- Holds a transceiver in its cage until the handle is opened. 200,000 a year. x from the stop, z up from the nose's underside; mm.
- Cage tab: needs a post 2.65 wide and 2.6 long, 0.40–0.75 proud of the body's underside (z 1.4), catch face at x 2.45–2.65. It is pushed rearward with 90 N.
- Pivot: slots in the housing at x -3.6, 1.7 long and 7.0 across, closed below at z 1.0. Channel 3.8 wide.
- Handle's crank: 0.9 wire, 1.9 wide, centre at x -9.3, z 1.65. It turns down 100 degrees on a 0.8 radius about x -8.5, and must free the post by 60.
- Return spring: 1.4 outside, 1.0 inside, at x 5.6, pressing down at z 2.2 with 0.7 N.
- Behind x 4.1 it runs in a tunnel 2.6 wide, roof at z 4.6.

A rocker turns the crank's downward push into an upward pull on the post. It is die-cast zinc, nickel plated, parted on its middle plane so that both stub axles come out whole and round.

The crank acts about 5 ahead of the axle and the post sits 6.1 behind it. At 60 degrees the post is 0.15 inside the underside, and at 100 degrees 0.35.

The catch face leans 10 degrees. The line from the post's tip to the axle slopes 9.3, so a pull draws the post further into the tab. A ramp behind lets the tab ride over on entry.

Under 90 N, each 1.5 axle takes 45 N at 0.8: 36/0.33 = 109 MPa. With the load on the post's tip, the 1.1-thick arm just ahead of the post sees about 180 MPa, against a yield near 220, so the hold is to be tested.

The tail narrows from 3.6 to 2.0 for the tunnel. A 0.8 spigot centres the spring.

The model, in CadQuery:

```python
"""Latch key. A rocker: paddle under the bail's crank, stub axles, and an arm with the post and the spring's spigot."""

from math import radians, tan
import cadquery as cq

GAP = 0.1
WALL = 0.8
DRAFT = 1
BOTTOM = 1.4
SEAM = BOTTOM + 2.25
FLOOR = BOTTOM + WALL
FRONT = -9.75
PLATE = 1
RISER_X = -1
WIRE = 0.9
BAIL_Z = 1.65
KEY_X, KEY_W, KEY_END, KEY_TIP_W, KEY_LEAD, AXLE_D, AXLE_L = -3.6, 3.6, 6.5, 2, 0.3, 1.5, 6.6
KEY_Z = PLATE + AXLE_D / 2
PADDLE_END, HUB_X, HUB_Z, ARM_X, ARM_Z = -7.5, -5.2, 1.15, 0.6, 2.5
POST_X, POST_L, POST_W, POST_H, POST_FLAT, POST_TIP = 2.5, 2.6, 2.65, 0.65, 1, 0.6
POST_RAKE = 10  # the catch face leans, so that a pull draws the post into the cage's tab
SPRING_X = 5.6
SPIGOT_D = 0.8
SPIGOT_H = 0.5

paddle_z, waist_x, root_x = BAIL_Z - WIRE / 2, POST_X + POST_FLAT, POST_X + POST_H * tan(radians(POST_RAKE))

# the rocker's outline, drafted from the middle to both sides
outline = [
    (FRONT, paddle_z), (FRONT, paddle_z - WALL), (PADDLE_END + WALL / 2, paddle_z - WALL), (HUB_X, HUB_Z),
    (2 * RISER_X, HUB_Z), (0, BOTTOM), (KEY_END - KEY_LEAD, BOTTOM), (KEY_END, BOTTOM + KEY_LEAD),
    (KEY_END, FLOOR), (SPRING_X - SPIGOT_D, FLOOR), (waist_x, ARM_Z), (ARM_X, ARM_Z), (RISER_X, FLOOR),
    (HUB_X, FLOOR), (PADDLE_END, paddle_z),
]
middle = cq.Wire.makePolygon([cq.Vector(x, 0, z) for x, z in outline], close=True)
side = middle.offset2D(-KEY_W / 2 * tan(radians(DRAFT)), "intersection")[0].translate(cq.Vector(0, KEY_W / 2, 0))
half = cq.Workplane(obj=cq.Solid.makeLoft([middle, side]))
key = half.union(half.mirror("XZ"))

# the tail narrows to run in the tunnel
tip = (
    cq.Workplane("XY")
    .polyline([(POST_X, KEY_W / 2), (waist_x, KEY_TIP_W / 2), (KEY_END, KEY_TIP_W / 2), (KEY_END, KEY_W / 2)])
    .close()
    .extrude(SEAM, both=True)
)
key = key.cut(tip).cut(tip.mirror("XZ"))

# the post: triangular, with a raked catch face and a lead-in ramp
post_side = (
    cq.Workplane("XZ")
    .polyline([(root_x, BOTTOM + GAP), (root_x, BOTTOM), (POST_X, BOTTOM - POST_H), (waist_x, BOTTOM - POST_H),
               (POST_X + POST_L, BOTTOM), (POST_X + POST_L, BOTTOM + GAP)])
    .close()
    .extrude(POST_W, both=True)
)
post = (
    cq.Workplane("XY")
    .polyline([(POST_X, -POST_W / 2), (POST_X + POST_L, -POST_TIP / 2),
               (POST_X + POST_L, POST_TIP / 2), (POST_X, POST_W / 2)])
    .close()
    .extrude(FLOOR)
    .intersect(post_side)
)

axle = cq.Workplane("XZ", origin=(KEY_X, AXLE_L / 2, KEY_Z)).circle(AXLE_D / 2).extrude(AXLE_L)
spigot = cq.Workplane(
    obj=cq.Solid.makeCone(SPIGOT_D / 2, SPIGOT_D / 2 - GAP, SPIGOT_H + GAP, pnt=cq.Vector(SPRING_X, 0, FLOOR - GAP))
)

result = key.union(post).union(axle).union(spigot)
```
